The first stage behind a toy's motor has to turn the drive through 90 degrees and slow it 3.6 times. This gear does that and drives the next stage from its own small pinion.

It runs free on a fixed 2.0 mm steel pin. Along the pin, from the wall at the robot's centre:

- Outer wall: 9.2 mm. From 7.2 mm on, a cradle of 3.15 mm radius holds the gear until the pin arrives.
- Motor pinion: 10 teeth, module 0.5, tip radius 3.1 mm. Its axis crosses the pin's at right angles, at 7.7 mm. It reaches from 5.6 to 11.6 mm from the pin's axis.
- Next gear: 44 teeth, module 0.5, shift -0.2, axis 14.5 mm below, teeth from 0.75 to 2.55 mm. Its sleeve limits our radius to 10.3 mm.

Speed is 2,950 rpm; the motor's stall puts about 1 N on the teeth that the motor pinion drives. 20,000 a year.

A ratio of 3.6 on a 10-tooth pinion means 36 teeth on the face of a disc. Their spacing matches module 0.5 at a radius of 9.0 mm, so they run from 8.7 to 9.8 mm, on a disc of 9.9 mm radius. The tooth is wider at the root and narrower at the tip toward the outside.

The motor's 1 N at a radius of 9.0 mm becomes 2.6 N on our small pinion, at 3.5 mm. That is still little, so quiet running at 2,950 rpm decides the material: moulded acetal, greased on steel, with a 2.08 mm bore.

Tooth depth depends on where the gear sits along its pin. The mesh pushes it toward the centre wall, so I leave 0.05 mm there and 0.15 mm at the outer wall. The motor pinion's tips clear the disc by 0.25 mm, which the whole float does not use up.

Behind the disc is a 14-tooth pinion with a shift of +0.2, long enough to cover the next gear. A 6 mm hub on the other side lies in the cradle and reaches the outer wall. Both ends have small thrust collars.

The model, in build123d:

```python
"""Crown gear. z runs outward along the pin; the face of the centre wall is at z = 0.85."""

from math import acos, cos, pi, radians, sin, tan
from build123d import *

DRAFT = 0.6
SLOPE = tan(radians(DRAFT))
LEAD_IN = 0.3
BLEND = 0.5  # at the root of hubs and posts
THRUST_RISE = 0.5  # a gear runs on a collar that stands this far above the face with its gate marks
THRUST_D = (3.6, 4.6)  # the collar's face, on a 2 mm pin and on a thicker one
PIN_RUN_D = 2.08  # a gear's greased bore
MODULE = 0.5
PRESSURE = radians(20)
BACKLASH = 0.1
DEDENDUM = 1.3  # modules; the root is one arc of about R0.3
SHIFT = 0.2  # added to the small pinions, taken from their wheels
CROWN_TEETH = 36
PINION_TEETH = 14
GEAR_HUB_D = 6.0
CROWN_FROM = 0.9
CROWN_DISC = 3.9
CROWN_ROOT = 5.2
CROWN_TIP = 6.3
CROWN_TO = 9.9
CROWN_TOOTH = ((8.7, 0.95, 0.45), (9.8, 1.45, 0.3))  # radius, width at the root and at the tip
UP = (Align.CENTER, Align.CENTER, Align.MIN)


def gear_outline(teeth, shift=0.0):
    """Involute spur outline with round roots and one tooth on +x."""
    pitch_r = MODULE * teeth / 2
    base_r = pitch_r * cos(PRESSURE)
    root_r, tip_r = pitch_r + MODULE * (shift - DEDENDUM), pitch_r + MODULE * (shift + 1)
    foot_r = max(base_r, root_r + 0.22)

    def half(r):
        flank = acos(min(base_r / r, 1))
        return (pi / 2 + 2 * shift * tan(PRESSURE) - BACKLASH / 2 / MODULE) / teeth + tan(PRESSURE) - PRESSURE - tan(flank) + flank

    def point(r, angle):
        return r * cos(angle), r * sin(angle)

    flank = [(r, half(r)) for r in (foot_r, (foot_r + tip_r) / 2, tip_r)]
    step, edges = 2 * pi / teeth, []
    for k in range(teeth):
        rising = [point(r, k * step - a) for r, a in flank]
        falling = [point(r, k * step + a) for r, a in reversed(flank)]
        edges += [Edge.make_three_point_arc(*rising), Edge.make_line(rising[-1], falling[0]), Edge.make_three_point_arc(*falling),
                  Edge.make_three_point_arc(falling[-1], point(root_r, (k + 0.5) * step), point(foot_r, (k + 1) * step - half(foot_r)))]
    return Face(Wire(edges))


def toothed(teeth, shift, start, stop):
    return Solid.extrude(gear_outline(teeth, shift).moved(Pos(0, 0, start)), (0, 0, stop - start))


def hub(d, root, end, blend=0.0):
    """Drafted boss on the z axis, d across at its root, where it may blend into the face that it stands on."""
    rise = blend if end > root else -blend
    with BuildPart() as boss:
        with BuildSketch(Plane.XZ):
            Polygon((0, root), (d / 2 + blend, root), *[(d / 2 + blend, root + rise), (d / 2, root + rise)] * (blend > 0),
                    (d / 2 - abs(end - root) * SLOPE, end), (0, end), align=None)
            if blend:
                with Locations((d / 2 + blend, root + rise)):
                    Circle(blend, mode=Mode.SUBTRACT)
        revolve(axis=Axis.Z)
    return boss.part


def bore(d, mouth, end, blind=False):
    """Cutter for a bore on the z axis with a lead-in at its mouth, and at its end if it goes through."""
    lead = LEAD_IN if end > mouth else -LEAD_IN
    far = [(d / 2, end)] if blind else [(d / 2, end - lead), (d / 2 + LEAD_IN, end)]
    with BuildPart() as cutter:
        with BuildSketch(Plane.XZ):
            Polygon((0, mouth), (d / 2 + LEAD_IN, mouth), (d / 2, mouth + lead), *far, (0, end), align=None)
        revolve(axis=Axis.Z)
    return cutter.part


def thrust_collar(d, face, way):
    """Bevelled collar on the z axis, d across at its face, which looks toward way x z."""
    with BuildPart() as collar:
        with BuildSketch(Plane.XZ):
            root = face - way * THRUST_RISE
            Polygon((0, root), (d / 2 + LEAD_IN, root), (d / 2, face), (0, face), align=None)
        revolve(axis=Axis.Z)
    return collar.part


with BuildPart() as tooth:
    for r, root_w, tip_w in CROWN_TOOTH:
        with BuildSketch(Plane.YZ.offset(r)):
            Polygon((-root_w / 2, CROWN_ROOT), (root_w / 2, CROWN_ROOT), (tip_w / 2, CROWN_TIP), (-tip_w / 2, CROWN_TIP), align=None)
    loft(ruled=True)
with BuildPart() as gear:
    add(thrust_collar(THRUST_D[0], CROWN_FROM, -1))
    add(toothed(PINION_TEETH, SHIFT, CROWN_FROM + THRUST_RISE, CROWN_DISC))
    with Locations((0, 0, CROWN_DISC)):
        Cylinder(CROWN_TOOTH[1][0] + 0.1, CROWN_ROOT - CROWN_DISC, align=UP)
    with PolarLocations(0, CROWN_TEETH):
        add(tooth.part)
    add(hub(GEAR_HUB_D, CROWN_ROOT, CROWN_TO - THRUST_RISE, BLEND))
    add(thrust_collar(THRUST_D[0], CROWN_TO, 1))
    add(bore(PIN_RUN_D, CROWN_FROM, CROWN_TO), mode=Mode.SUBTRACT)

result = gear.part
```
